This is the fixed part of a small brushless motor for a racing drone; we need 8,000 a year. Heights are from the arm's top face, on the shaft's axis.

Four M2 screws on a 12 mm circle come from below and reach up 2 mm. The stator's core is 13 mm across and 6 mm high, with a 6.26 mm bore, and must sit with its underside at z = 3.8. Its coils begin 4 mm from the axis and stand out 0.8 mm beyond the core at each end. Two bearings, 2 × 5 × 2 mm, go at z = 0.2 to 2.2 and 9 to 11. The shaft pulls the lower one upward with 3 N of thrust; peak torque on the stator is 27 mN·m.

A bell 18 mm across spins round it at up to 38,850 rpm. Its lower rim is at z = 3.0 and its ceiling at 11.6. Three leads of 1.4 mm, side by side, leave along the arm's face. The winding runs hot and needs air from below.

The bearings and the stator must share one axis, so tube and flange are one turned piece. Aluminium 7075-T6 carries heat away from the winding and keeps M2 threads sound in a thin flange.

The flange is 18 mm across and 2.7 mm thick, which leaves 0.3 mm under the spinning rim. The tube is 6.2 mm outside, a bonding fit in the core, with a 7 mm step that seats the core at z = 3.8. It ends at z = 11.

Each bearing is pressed in from its own end against a shoulder where the bore narrows to 4.2 mm. The lower shoulder takes the thrust. Only 0.6 mm of wall surrounds the upper seat, so the press is light: 4.994 mm for a 5 mm ring.

Four 4.6 mm windows are milled between the screw holes for air. Notches 4.8 mm wide and 1.6 mm high run outward from them, and one takes the three leads. The part is anodised black with both bearing seats plugged: a 10 µm film would narrow them by some 7 to 10 µm, more than the whole 6 µm of press.

The model, in FreeCAD:

```python
"""Motor base."""

import FreeCAD as App
import Part
from FreeCAD import Vector

MOTOR_D, BASE_H, MOTOR_PCD = 18, 2.7, 12  # four M2 on 12 mm, the 13xx motor standard
BASE_WINDOW_D, BASE_WINDOW_AT, BASE_NOTCH_W, BASE_NOTCH_H = 4.6, 6, 4.8, 1.6  # windows
TUBE_D, TUBE_SHOULDER_D, TUBE_BORE, TUBE_TOP, SEAT_LEAD = 6.2, 7, 4.2, 11, 0.1
BEARING_D = 5
BEARING_W = 2
BEARING_LOW = 0.2
BEARING_SEAT_D = BEARING_D - 0.006  # K7
STATOR_Z = 3.8
EDGE = 0.2

Z = Vector(0, 0, 1)


def half_section(points):
    """The face (radius, z) from which a round piece is revolved."""
    return Part.Face(Part.makePolygon([Vector(r, 0, z) for r, z in points + points[:1]]))


def polar(shape, count, start=0):
    """Copies of the shape, evenly spaced around the Z axis."""
    return [shape.rotated(Vector(), Z, start + i * 360 / count) for i in range(count)]


r, tube, seat, bore = MOTOR_D / 2, TUBE_D / 2, BEARING_SEAT_D / 2, TUBE_BORE / 2
base = half_section([(seat + SEAT_LEAD, 0), (r - EDGE, 0), (r, EDGE), (r, BASE_H), (TUBE_SHOULDER_D / 2, BASE_H), (TUBE_SHOULDER_D / 2, STATOR_Z),
                     (tube, STATOR_Z), (tube, TUBE_TOP - EDGE), (tube - EDGE, TUBE_TOP), (seat + SEAT_LEAD, TUBE_TOP), (seat, TUBE_TOP - SEAT_LEAD),
                     (seat, TUBE_TOP - BEARING_W), (bore, TUBE_TOP - BEARING_W), (bore, BEARING_LOW + BEARING_W), (seat, BEARING_LOW + BEARING_W),
                     (seat, SEAT_LEAD)]).revolve(Vector(), Z, 360)

# notches for air; the leads leave by one
w = BASE_NOTCH_W / 2
inner_end = Part.Arc(Vector(BASE_WINDOW_AT, w, 0), Vector(BASE_WINDOW_AT - w, 0, 0), Vector(BASE_WINDOW_AT, -w, 0)).toShape()
sides = Part.makePolygon([Vector(BASE_WINDOW_AT, -w, 0), Vector(MOTOR_D, -w, 0), Vector(MOTOR_D, w, 0), Vector(BASE_WINDOW_AT, w, 0)])
notch = Part.Face(Part.Wire([inner_end] + sides.Edges)).extrude(Vector(0, 0, BASE_NOTCH_H))
base = base.cut(polar(notch, 4))

window = Part.makeCylinder(BASE_WINDOW_D / 2, BASE_H, Vector(BASE_WINDOW_AT, 0, 0))
screw = Part.makeCylinder(1, BASE_H, Vector(MOTOR_PCD / 2, 0, 0))  # M2
base = base.cut(polar(window, 4) + polar(screw, 4, 45))

result = base.removeSplitter()
Part.show(result)
```
